- Presses a rubber scraper lip against a sloping inner wall of a sludge-collecting head.
- Datum: middle of the wall's flat, heights from the floor with the head in its travelling position.
- Lip: 4 mm rubber, 121 long, top edge at 42, lower edge at 8 to 10. It must be free to flex near the floor.
- Two M5 studs, 16 long, stand out of the wall 35 either side of the middle at height 29. Each takes a self-locking nut 6.2 high.
- Oily water and grit stream past it.
- The lip is a wear part and is changed on site.
- 80 a year.

Two nuts alone would dimple the rubber and let it curl between them. A strip spreads their force along the lip. I cut it from 2 mm 304, which needs no coat in the sludge.

It is 104 long, so it reaches 17 mm past each stud and stops about 8.5 mm short of the lip's ends, clear of the wall's bends. At 18 high it covers heights 21 to 39. That leaves 11 to 13 mm of rubber free below it to bend over a weld seam.

The holes are 5.5 for the M5 studs, and sit 1 mm below the strip's middle. The corners are rounded to 3 mm, so they don't cut the lip or a hand.

Lip, strip and nut stack to 12.2 mm on the 16 mm stud, so the nut's locking ring is fully engaged. Laser cutting and tumbling finish the part.

The part in CadQuery (millimetres):

```python
"""Lip strip."""

import cadquery as cq

CLEAR = {3: 3.2, 4: 4.5, 5: 5.5, 6: 6.6, 8: 9, 10: 11, 12: 13}
STUD_Z = 29
LIP_STUDS = (-35, 35)
STRIP = (104, 18, 2)


def make_lip_strip():
    return (
        cq.Workplane("XY")
        .center(0, STUD_Z + 1)
        .rect(STRIP[0], STRIP[1])
        .extrude(STRIP[2])
        .edges("|Z")
        .fillet(3)
        .cut(
            cq.Workplane("XY")
            .pushPoints([(x, STUD_Z) for x in LIP_STUDS])
            .circle(CLEAR[5] / 2)
            .extrude(STRIP[2])
        )
    )


result = make_lip_strip()
```
